- Closes the back of a lathe chuck against chips and keeps its scroll in place. z runs forward from the chuck's back.
- Chuck body: 72 mm recess down to z = 6.5, where it narrows to 71 mm and a hub, 36 mm outside and 22 mm inside, also ends. The hub has three M3 threads on a 29.6 mm circle, at 15, 135 and 255 degrees about z.
- Scroll: flat back face at z = 26 from 18 to 24 mm radius, with teeth further out. It needs 0.05 mm of end float.
- Two opposite pinion shafts, 8 mm across, lie at z = 17 between 12 and 24 mm radius, at 45 and 225 degrees about z.
- The spindle's end and the mounting flange reach in to z = 3.
- A 20 mm bar passes through. The gears push the scroll forward, so the load here is light.
- Yearly number: 1,000.

One iron piece can be lid and scroll stop together. It is cast solid and turned, so it needs no core, and iron runs well against the hardened scroll.

The lid is a 71.8 mm disc, 3 mm thick, resting on the hub and on the recess's edge. Its back is at z = 3.5, 0.5 mm clear of spindle and flange. The screws are therefore countersunk flush.

From the lid a ring reaches forward around the hub, 46 mm outside and 36.4 mm inside. It stays within the scroll's teeth and ends at z = 25.95, which leaves the 0.05 mm of float.

The pinion shafts cross this ring, so two notches 10 mm wide are cut into it, 1 mm clear of the shafts. They are open toward the scroll: the cover goes on after the pinions, and one straight milling cut makes both.

CAD program (build123d, mm):

```python
"""Chuck cover. The solid's z runs forward from its own back, which lies 3.5 mm forward of the chuck's back.

PINION_Z and SCROLL_BACK_Z are counted from the chuck's back.
"""

from build123d import *

THROUGH_HOLE = 22
EDGE = 0.5
RECESS_DEPTH = 3.5
BOLT_ANGLES = range(75, 360, 120)
COVER_T = 3
PINION_ANGLES = (45, 225)
PINION_Z = 17
RUN = 0.05  # play of the running fits
SCROLL_BACK_Z = 26
COVER_D, COVER_RING_D, COVER_RING_BORE, NOTCH_W = 71.8, 46, 36.4, 10
COVER_H = SCROLL_BACK_Z - RECESS_DEPTH - RUN
NOTCH_Z = PINION_Z - RECESS_DEPTH - NOTCH_W / 2
SCREW_HOLE = 3.4
SCREW_HEAD = 6.72
SCREW_CIRCLE = 29.6
UP = (Align.CENTER, Align.CENTER, Align.MIN)


def polar(r, angle):
    return Vector(r, 0).rotate(Axis.Z, angle)


SCREWS = [polar(SCREW_CIRCLE / 2, angle + 60) for angle in BOLT_ANGLES]


def half_section(points):
    """The face through (r, z) points, to be revolved about Z."""
    return Face(Wire.make_polygon([(r, 0, z) for r, z in points]))


def band(d, z0, z1, edge0=0, edge1=0):
    """(r, z) points of one diameter from z0 to z1, with chamfers; a bore's are negative."""
    r, way = d / 2, 1 if z1 > z0 else -1
    points = [(r - edge0, z0), (r, z0 + way * abs(edge0)), (r, z1 - way * abs(edge1)), (r - edge1, z1)]
    return list(dict.fromkeys(points))


with BuildPart() as cover:
    revolve(half_section([*band(COVER_D, 0, COVER_T, EDGE), *band(COVER_RING_D, COVER_T, COVER_H, 0, EDGE),
                          *band(COVER_RING_BORE, COVER_H, COVER_T), *band(THROUGH_HOLE, COVER_T, 0)]))
    with Locations(Pos(Z=NOTCH_Z) * Rot(Z=PINION_ANGLES[0])):
        Box(COVER_D, NOTCH_W, COVER_H, align=UP, mode=Mode.SUBTRACT)
    with Locations(SCREWS), Locations(Rot(X=180)):
        CounterSinkHole(SCREW_HOLE / 2, SCREW_HEAD / 2, COVER_T, 90)

result = cover.part
```
